Four of these hold the two uprights of a forklift mast to the truck's body, which makes 800 a year. Each bridges a 46 mm gap between the flat rear flange of an upright, 40 mm wide, and a parallel 6 mm body plate. Each upright has two, with their centres 480 mm apart in height, and the carriage loads it with a bending moment of up to 3.5 kN m.

If the two ties take the whole moment, each carries 3.5 kN m / 0.48 m = 7.3 kN, pulling or pushing straight across the gap. A plain block of S235 flat bar, 100 x 12 mm and sawn 46 mm long, does this at 6 MPa.

The section is set by the welds and the thin body plate, not by the bar's strength. Standing 100 mm tall, the tie leads the force into the 6 mm plate along two 100 mm welds, at about 36 N per millimetre. At 12 mm thick and centred on the 40 mm flange, it leaves 14 mm on each side for the fillet and the torch. One saw cut per piece sets the gap between mast and body, so the length is the only size that needs care.

The model, in FreeCAD:

```python
"""Mast tie."""

import FreeCAD as App
import Part
from FreeCAD import Vector

MAST_Y = (104, 204)
TIE_T = 12
TIE_H = 100
BODY_Y = (250, 563)

result = Part.makeBox(TIE_T, BODY_Y[0] - MAST_Y[1], TIE_H, Vector(-TIE_T / 2, 0, 0))
Part.show(result)
```
